A nose wheel on two taper roller bearings is kept on its 35 mm axle by this nut, which also sets the bearings' play. The axle ends in a 28 × 1.5 mm thread; this end is 18 mm long, and its first 3 mm from the shoulder are a thread relief. Two 4 mm holes cross it 14 mm from the shoulder, 45° apart, for a spring pin 32 mm long. The wheel brings a 2 mm washer, which lies between shoulder and nut and takes the bearing's thrust. The nut must lock positively at small steps, in slush and vibration. Output is 40 axles a year.

Two crossing slots give the nut four gaps at 90°. With the axle's two holes 45° apart, a gap meets a hole at every eighth of a turn, which is 0.19 mm along the thread.

The slots are 5 mm wide for the 4 mm pin and start 9.5 mm from the seat. The washer moves the nut out by 2 mm, so the pin then lies 12 mm up the nut and clears the slot's floor by 0.5 mm. Below the slots about six full turns of thread stay uncut; the first 1 mm lies over the axle's relief, so 8.5 mm or 5.7 turns engage there.

The nut is 18 mm long, like the axle's threaded end, and 35.5 mm across, so the 32 mm pin ends inside its rim. It is turned from 42CrMo4 as bought, quenched and tempered; the slots are milled and the nut is zinc plated.

The model, in CadQuery:

```python
"""Axle nut."""

import cadquery as cq

EDGE = 0.5
AXLE = 35
AXLE_THREAD = 28
AXLE_NUT = 18
LOCK_AT = 14
CASTLE = 5
WHEEL_WASHER = 2

CASTLE_FLOOR = LOCK_AT - CASTLE / 2 - WHEEL_WASHER

castle_slot = (
    cq.Workplane("XY", origin=(0, 0, CASTLE_FLOOR))
    .rect(44, CASTLE)
    .extrude(AXLE_NUT - CASTLE_FLOOR)
)

result = (
    cq.Workplane("XY")
    .circle((AXLE + 0.5) / 2)
    .circle(AXLE_THREAD / 2)
    .extrude(AXLE_NUT)
    .faces("<Z or >Z")
    .edges()
    .chamfer(EDGE)
    .cut(castle_slot)
    .cut(castle_slot.rotate((0, 0, 0), (0, 0, 1), 90))
)
```
